A robot's power units and its rear scanner, about 2.5 kg in all, need a carrier on two steel rails that end at y = 478 and have M5 threads at x = ±216, y = 325 and 465 (from the robot's centre, y to the rear). M4 fixings are wanted in pairs along x: 161 apart at (201, 563), 57 at (58, 400) and (152, 400), 61 at (-20, 400), 121 at (-127, 368) and (-127, 438), and four at 192 x 40 round (0, 536) for the scanner, whose 90 mm head hangs down through the carrier at (0, 545). A round guard of 293 mm radius about the centre moves in front, a bay behind y = 490 has side walls at x = ±296, and the rear cover's inner face is at y = 598; 300 a year.

Everything bolts to one level, so a flat plate is enough: 3 mm 5052 sheet, laser-cut, with no bends.

The front part is 450 mm wide and begins at y = 312, 19 mm behind the guard. From y = 494 the plate widens to 584 mm and fills the bay as its ceiling, 4 mm clear of the side walls. It ends at y = 596.

This tail overhangs the rails by 118 mm. Scanner, bracket, fuse block and the tail itself bend it by about 1.2 N m; over 450 x 3² / 6 = 675 mm³ that is under 2 MPa, so no stiffening flange is needed.

The scanner passes through a 94 mm hole, 2 mm clear all round. Sixteen 5.4 mm holes take M4 clinch nuts, since 3 mm of aluminium gives a poor thread for units that are exchanged. Four 5.5 mm holes meet the rails.

The part in CadQuery (millimetres):

```python
"""Power tray. Its tail is the ceiling of the rear scanner's bay."""

import cadquery as cq

LENGTH = 1200
BAY_X, BAY_Y, BAY_R = 296, 490, 12  # side walls, front and corner radius of the rear scanner's bay
SCANNER_SHIFT = -9
REAR_SCANNER_Y, REAR_SCANNER_HOLE = 545, 94
STEEL = 6  # plate of the frame
WEB_TOP = 190
TRAY_RAIL_AT = (211, 395)
POWER_SCREW_X = 216
POWER_SCREW_PITCH = 140
POWER_TRAY_T, POWER_TRAY_X, POWER_TRAY_FRONT, POWER_TRAY_PLAY = 3, 225, 312, 4
POWER_TRAY_Z = WEB_TOP + STEEL + POWER_TRAY_T
EAR = 11  # fixing flanges of the bought cases
CONTACTOR_SIZE, CONTACTORS_AT = (46, 46, 44), ((58, 400), (152, 400))
PRECHARGE_SIZE, PRECHARGE_AT = (50, 40, 30), (-20, 400)
FUSE_SIZE = (150, 50, 42)
FUSE_AT = (201, 563)
CONVERTER_SIZE, CONVERTERS_AT = (110, 64, 32), ((-127, 368), (-127, 438))
CLEAR = {3: 3.4, 4: 4.5, 5: 5.5, 6: 6.6, 8: 9, 12: 12.5, 18: 18.5}
CLINCH = {3: (4.2, 6.3, 1.5), 4: (5.4, 7.9, 2)}  # hole, body and its height
SIDES = (-1, 1)  # the robot's right side, then its left


def corners(center, pitch):
    return [(center[0] + i * pitch[0] / 2, center[1] + j * pitch[1] / 2) for i in SIDES for j in SIDES]


def symmetric(*points):
    """The corners of one half, followed by their mirror images."""
    return [*points, *[(-p[0], *p[1:]) for p in reversed(points)]]


def ear_holes(places, size):
    return [(x + i * (size[0] + EAR) / 2, y) for x, y in places for i in SIDES]


REAR_FOOT_HOLES = corners((0, REAR_SCANNER_Y + SCANNER_SHIFT), (192, 40))
POWER_UNIT_SCREWS = ear_holes([FUSE_AT], FUSE_SIZE) + ear_holes(CONTACTORS_AT, CONTACTOR_SIZE) + ear_holes(CONVERTERS_AT, CONVERTER_SIZE)
POWER_UNIT_SCREWS += ear_holes([PRECHARGE_AT], PRECHARGE_SIZE) + REAR_FOOT_HOLES
POWER_TRAY_SCREWS = corners((0, TRAY_RAIL_AT[1]), (2 * POWER_SCREW_X, POWER_SCREW_PITCH))

wing, bay, rear = BAY_X - POWER_TRAY_PLAY, BAY_Y + POWER_TRAY_PLAY, LENGTH / 2 - POWER_TRAY_PLAY
edge = symmetric((POWER_TRAY_X, POWER_TRAY_FRONT, 5), (POWER_TRAY_X, bay, 3), (wing, bay, BAY_R), (wing, rear, 5))
tray = (
    cq.Workplane("XY")
    .workplane(offset=POWER_TRAY_Z - POWER_TRAY_T)
    .polyline([(x, y) for x, y, radius in edge])
    .close()
    .extrude(POWER_TRAY_T)
)
for x, y, radius in edge:
    corner = cq.selectors.NearestToPointSelector((x, y, POWER_TRAY_Z - POWER_TRAY_T / 2))
    tray = tray.edges("|Z").edges(corner).fillet(radius)

tray = (
    tray.faces(">Z")
    .workplane(origin=(0, 0, POWER_TRAY_Z))
    .pushPoints([(0, REAR_SCANNER_Y)])
    .hole(REAR_SCANNER_HOLE)
    .pushPoints(POWER_TRAY_SCREWS)
    .hole(CLEAR[5])
    .pushPoints(POWER_UNIT_SCREWS)
    .hole(CLINCH[4][0])
)

result = tray
```
